Motor pinion for a robot vacuum's wheel drive. Distances are in mm from the motor's front face.

- Shaft: 2 across, ending at 8, with a straight knurl 2.05 across from 3.7 to the tip. The pinion must hold on it without glue or screw.
- Mating wheel: acetal, 38 teeth, module 0.5, 20°, shift −0.3, axis 12.5 away, teeth from 4.7 to 6.7.
- The motor goes into its housing with the pinion already on, through a hole 8 across.
- Torque 5 mN m running, 24 mN m stalled; 4,700 rpm cruising, 7,000 rpm at most, both directions.
- 400,000 a year.

A centre distance of 12.5 mm with 38 teeth leaves 12 for the pinion. So few teeth would be undercut at the root; a shift of +0.3 just avoids that and matches the wheel's −0.3. The tips then measure 7.3 mm across and pass the 8 mm hole.

Brass C360 carries the heat and speed of the first mesh, runs well against acetal, and machines quickly. The blank is turned and reamed from bar in one chucking, then hobbed on its bore, so the teeth run true to the shaft.

The face is 4 mm wide against the wheel's 2 mm. That leaves 1 mm on each side, so the depth of pressing isn't critical. The 2 mm bore grips the 2.05 mm knurl, with 1.5 mm of metal between bore and tooth root. A 0.2 mm chamfer on the motor side leads the shaft in.

The part in CadQuery (millimetres):

```python
"""Pinion. Its outer end lies on z = 0, 7.7 from the motor's front face, and z points toward the motor.

PINION_Z counts from a plane 3.5 behind that face, so the pinion reaches from 3.7 to 7.7 in front of it.
"""

import math
import cadquery as cq


def polar(centre, radius, angle):
    return centre[0] + radius * math.cos(math.radians(angle)), centre[1] + radius * math.sin(math.radians(angle))


MESHES = [(0.5, 12, 38), (0.5, 14, 36), (0.6, 13, 39), (0.7, 14, 33)]  # module, pinion's teeth, wheel's teeth
PRESSURE_ANGLE, SHIFT, THINNING = 20, 0.3, 0.05  # pinions are shifted out and wheels in; each tooth gives half the backlash
PINION_Z, PINION_BORE, PINION_EDGE = (-7.2, -11.2), 2, 0.2


def teeth(module, count, shift):
    """An involute gear with full round roots; a tooth lies on +X."""
    pitch = module * count / 2
    base, tip, root = pitch * math.cos(math.radians(PRESSURE_ANGLE)), pitch + module * (1 + shift), pitch - module * (1.25 - shift)
    involute = lambda r: math.sqrt((r / base) ** 2 - 1) - math.acos(base / r)
    thick = module * (math.pi / 2 + 2 * shift * math.tan(math.radians(PRESSURE_ANGLE))) - THINNING
    start = max(base, root + 0.3 * module)
    flank = [(r, math.degrees(thick / (2 * pitch) + involute(pitch) - involute(r))) for r in (start + (tip - start) * f for f in (0, 0.15, 0.4, 0.7, 1))]
    step = 360 / count
    outline = cq.Workplane("XY").moveTo(*polar((0, 0), start, -flank[0][1]))
    for k in range(count):
        at = lambda r, a: polar((0, 0), r, k * step + a)
        rising, falling = [at(r, -a) for r, a in flank], [at(r, a) for r, a in flank[::-1]]
        outline = (
            outline.spline(rising[1:], includeCurrent=True)
            .threePointArc(at(tip, 0), falling[0])
            .spline(falling[1:], includeCurrent=True)
            .threePointArc(at(root, step / 2), at(start, step - flank[0][1]))
        )
    return outline.close()


face = PINION_Z[0] - PINION_Z[1]
pinion = (
    teeth(*MESHES[0][:2], SHIFT)
    .extrude(face)
    .faces(">Z")
    .workplane(origin=(0, 0, face))
    .cskHole(PINION_BORE, PINION_BORE + 2 * PINION_EDGE, 90)
)

result = pinion
```
